The rear lid of a pill drum also closes 28 doses into their cells, which lie from radius 73 to 95 and end at z −31.1, with z forward from the drum's centre. The drum is 200 across, bored 191.6, with its rim at z −36 and four bayonet grooves out to radius 97.9 between z −35.7 and −32.4, for 12° of turn to ends at 249°, 159°, 69° and 339°, the first wider; a sprung slide 8 wide drops in at 90°, above radius 97.3. It carries a cam lock in the middle (barrel 16, flats 13.5 along 310°, grip 16.2 from z −38) and a 6 × 3 magnet at (3.7, 16), up to z −11.5, for a reed switch on the core cap, whose floor lies at z −10.7. Weak thumbs turn it, hands pull with 40 N, medicine touches it, and we need 100 a year.

A flat disc, 6.3 thick, puts its inner face 0.6 behind the vanes, too little for a tablet to slip through. PETG printed on the outer face leaves that inner face on top, where epoxy for food contact seals it. Between radius 22 and 70 no dose touches it, so I hollow it to a 2 mm skin with six ribs.

Four lugs stand 2.1 out from the skirt and slope at 45°, so they print without support. One is 11° wide and the others 8°, so the lid goes on one way only. Even one lug would shear at about 1 MPa under 40 N. Two teeth, 3 mm proud and opposite each other, give the thumbs a grip. A notch takes the latch, and a ramp that rises from a gap 12° away pushes it back as the lid turns home. A post 9.6 across brings the magnet forward.

CAD program (build123d, mm):

```python
"""Lid."""

import math
from build123d import *

DRUM_R = 100
DRUM_BACK = -38
BORE_R = 95.8
COVER_T = 2
SHELL_BACK = DRUM_BACK + COVER_T
PLAY = 0.3
TAB_ANGLE, TAB_R = 245, 103
LUG_ARC, KEY_ARC, LID_TURN = 8, 11, 12  # one wider lug lets the lid on one way only
SKIRT_R = BORE_R - PLAY
SKIRT_H = 3.2
LUG_R = 97.6
LUG_ROOT = 0.7
LID_LUGS = [(TAB_ANGLE + LUG_ARC / 2 - 90 * k, LUG_ARC if k else KEY_ARC) for k in range(4)]  # end and arc; one lies under each thumb tooth
LATCH_FLOOR = 97.3
LATCH_W = 8
STRIKE_START, STRIKE_L, STRIKE_EDGE = 7, 6, 0.5  # the lid's ramp, which presses the latch back once the lugs are under way
BARREL_D = 16
BARREL_FLATS = 13.5
CAM_OPEN = 310
CELL_R = 73
CELL_DEPTH = 32
FLOOR_T = 1.4
WHEEL_FRONT, WHEEL_WALL = 2.3, 1.6
WHEEL_BACK = WHEEL_FRONT - FLOOR_T - CELL_DEPTH
LID_FACE = WHEEL_BACK - 0.6  # the lid itself closes the cells
LID_POCKET_R, LID_RIBS = (22, CELL_R - 3), 6  # it is hollowed between the lock and the cells
WEB_T = 2
BEARING_W = 7
BEARING_FRONT = WHEEL_FRONT - WEB_T
BEARING_BACK = BEARING_FRONT - BEARING_W
CAP_T = 4
CAP_FLOOR = BEARING_BACK - CAP_T
REED = (14, 23, 5.9)
REED_BODY_W = 6.7
REED_Y = 8
REED_X = (REED[0] - REED_BODY_W) / 2
LID_MAGNET_D, LID_MAGNET_T, LID_MAGNET_AT, LID_POST_Z = 6, 3, (REED_X, REED_Y + 8), CAP_FLOOR - 0.8  # over one end of the reed


def sin(angle):
    return math.sin(math.radians(angle))


def cos(angle):
    return math.cos(math.radians(angle))


def polar(r, angle):
    return r * cos(angle), r * sin(angle)


DOWN = (Align.CENTER, Align.CENTER, Align.MAX)
CUT = Mode.SUBTRACT


def section(*points, plane=Plane.XZ):
    """A closed outline; on the default plane, r and z of a revolved feature."""
    with BuildSketch(plane) as sketch:
        with BuildLine():
            Polyline(*points, close=True)
        make_face()
    return sketch.sketch


def lug_section(face, way):
    """A bayonet lug on a skirt that enters the shell at the height face, along way in z."""
    points = ((SKIRT_R - 1, LUG_ROOT), (SKIRT_R, LUG_ROOT), (LUG_R, LUG_ROOT + LUG_R - SKIRT_R), (LUG_R, SKIRT_H), (SKIRT_R - 1, SKIRT_H))
    return section(*((r, face + way * z) for r, z in points))


def radial(r, angle, z):
    """A plane that touches a circle of the drum: z outward, x round the drum, y forward."""
    return Plane((*polar(r, angle), z), x_dir=(*polar(1, angle + 90), 0), z_dir=(*polar(1, angle), 0))


with BuildPart() as lid:
    revolve(section((0, DRUM_BACK), (DRUM_R - 0.8, DRUM_BACK), (DRUM_R, DRUM_BACK + 0.8), (DRUM_R, SHELL_BACK), (SKIRT_R, SHELL_BACK), (SKIRT_R, LID_FACE - PLAY),
                    (SKIRT_R - PLAY, LID_FACE), (0, LID_FACE)), Axis.Z)
    with BuildSketch(Plane.XY.offset(LID_FACE)):  # pockets between ribs
        Circle(LID_POCKET_R[1])
        Circle(LID_POCKET_R[0], mode=CUT)
        with PolarLocations(0, LID_RIBS):
            Rectangle(CELL_R, WHEEL_WALL, align=(Align.MIN, Align.CENTER), mode=CUT)
        fillet(vertices(), 3)
    extrude(amount=SHELL_BACK - LID_FACE, mode=CUT)
    for end, arc in LID_LUGS:
        revolve(lug_section(SHELL_BACK, 1).rotate(Axis.Z, end - arc), Axis.Z, arc)
    for turn in (TAB_ANGLE, TAB_ANGLE + 180):  # two teeth give the thumbs a grip
        for r, height in ((DRUM_R - 1, COVER_T), (DRUM_R + 0.7, 2 * COVER_T)):
            tooth = section(polar(r, turn - 4), polar(DRUM_R + 1, turn - 4), polar(TAB_R, turn), polar(DRUM_R + 1, turn + 3), polar(r, turn + 3), plane=Plane.XY.offset(DRUM_BACK))
            extrude(tooth, amount=height, dir=(0, 0, 1))
    with Locations((*LID_MAGNET_AT, LID_POST_Z)):  # carries the magnet, and lands on the core cap when the lid is pressed
        Cylinder(LID_MAGNET_D / 2 + 1.8, LID_POST_Z - LID_FACE, align=DOWN)
        Hole((LID_MAGNET_D + PLAY) / 2, LID_MAGNET_T)
    chamfer(lid.edges().group_by(Axis.Z)[-1], PLAY)
    with Locations((0, LATCH_FLOOR - 0.2, DRUM_BACK)):  # the latch drops into this notch
        Box(LATCH_W + 0.8, 5, COVER_T, align=(Align.CENTER, Align.MIN, Align.MIN), mode=CUT)
    behind, top = LATCH_W / 2 + 1, -STRIKE_START - STRIKE_L
    strike = section((behind, 0), (behind, COVER_T), (top, COVER_T), (-STRIKE_START, STRIKE_EDGE), (-STRIKE_START, 0), plane=radial(LATCH_FLOOR - 1, 90 + LID_TURN, DRUM_BACK))
    extrude(strike, amount=5, dir=(*polar(1, 90 + LID_TURN), 0), mode=CUT)  # the latch lies in this gap as the lid is laid on, and rides up its ramp
    with BuildSketch(Plane.XY.offset(DRUM_BACK)):  # the lock's barrel and its two flats
        Circle((BARREL_D + PLAY) / 2)
        Rectangle(2 * BARREL_D, BARREL_FLATS + PLAY, rotation=CAM_OPEN, mode=Mode.INTERSECT)
    extrude(amount=LID_FACE - DRUM_BACK, mode=CUT)

result = lid.part
```
